This is the idle-end bearing of a robot vacuum's brush roller. Distances run outward from the roller's end face, along its axis.

The nylon roller has a bore of 9 mm at its mouth, narrowing by 0.6 degrees per side and far deeper than you need. A 1 mm felt washer, 20 mm across, turns on its end face. The fixed housing wall stands from 3.3 to 5.8 mm. It has a slot, open downward: 10 mm wide at its top, 5 mm above the axis, with sides that lean out 3 degrees. A post on the removable floor guard comes up to 5 mm below the axis.

Once the guard is off, the owner must be able to drop roller and bearing out together. The roller turns at 1,200 rpm with up to 4 N across the bearing, dry and dusty. One per robot, 60,000 a year.

The bearing stays still and the roller turns on it, so it needs a spigot for the bore and a block for the slot.

The spigot is 8.8 mm across, reaches 8 mm into the roller and has the bore's own taper, so the 0.2 mm of play is the same all along. Pressure is 4 N / (8.8 x 8 mm) = 0.06 MPa and the surface runs at 0.55 m/s. Their product, 0.03 MPa m/s, is well below the 0.1 or so that dry acetal stands.

The block is 9.8 mm wide at its top and widens downward at 3 degrees like the slot. It can't turn, yet comes free as soon as it moves down. Its foot stops 0.1 mm above the guard's post. Between the two an 18 mm collar faces the felt at 0.2 mm and hides the way into the bore.

A 5 mm hollow from outside, which narrows inward by 1 degree per side, leaves the spigot's wall 2 mm thick. The mould parts at the collar and needs no slides.

CAD program (build123d, mm):

```python
"""Roller bush. Z runs outward from the roller's end face, along its axis, and X down; its block tapers like the slot in the housing."""

import math
from build123d import *

DRAFT, RIB_DRAFT = 1, 0.6
SHUT_OFF = 3  # lean of the sides of the slot and of the block
PLAY = 0.2  # running fits, on the diameter
END_PLAY = 0.2
CORE_X = (-61.6, 78.2)
CORE_BORE = 9
FELT_D, FELT_T, BUSH_BLOCK = 20, 1, 10
HOUSING_X = (-68.5, 84)


def tan(angle):
    return math.tan(math.radians(angle))


def disc(d, bore=0):
    with BuildSketch() as outline:
        Circle(d / 2)
        if bore:
            Circle(bore / 2, mode=Mode.SUBTRACT)
    return outline.sketch


def figure(*corners):
    """A polygon; a third number rounds that corner."""
    with BuildSketch() as outline:
        with BuildLine():
            Polyline(*[c[:2] for c in corners], close=True)
        make_face()
        for x, y, *radius in corners:
            if radius:
                fillet(outline.vertices().sort_by_distance((x, y))[0], radius[0])
    return outline.sketch


def drafted(outline, z0, z1, angle=DRAFT):
    """A solid that has the outline at z0 and narrows toward z1; with a negative angle it widens."""
    with BuildPart() as solid:
        extrude(Pos(Z=z0) * outline, z1 - z0, dir=(0, 0, 1))
        if angle:
            sides = [f for f in solid.faces() if abs(f.normal_at().Z) < 0.5]
            draft(sides, Plane.XY.offset(z0), angle if z1 > z0 else -angle)
    return solid.part


def stand(outline, z0, z1, angle=DRAFT):
    add(drafted(outline, z0, z1, angle))


def sink(outline, z0, z1, angle=DRAFT):
    add(drafted(outline, z0, z1, angle), mode=Mode.SUBTRACT)


face, back = FELT_T + END_PLAY, HOUSING_X[1] - 0.5 - CORE_X[1]
half = (BUSH_BLOCK - PLAY) / 2
foot = half + 2 * half * tan(SHUT_OFF)
with BuildPart() as bush:
    stand(disc(FELT_D - 2), face, face + 1.6, 0)
    stand(disc(CORE_BORE - PLAY), face, -8, RIB_DRAFT)
    stand(figure((-half, -half, 1), (half, -foot, 1), (half, foot, 1), (-half, half, 1)), face + 1.6, back, 0)
    sink(disc(5), back, -6.2)

result = bush.part
```
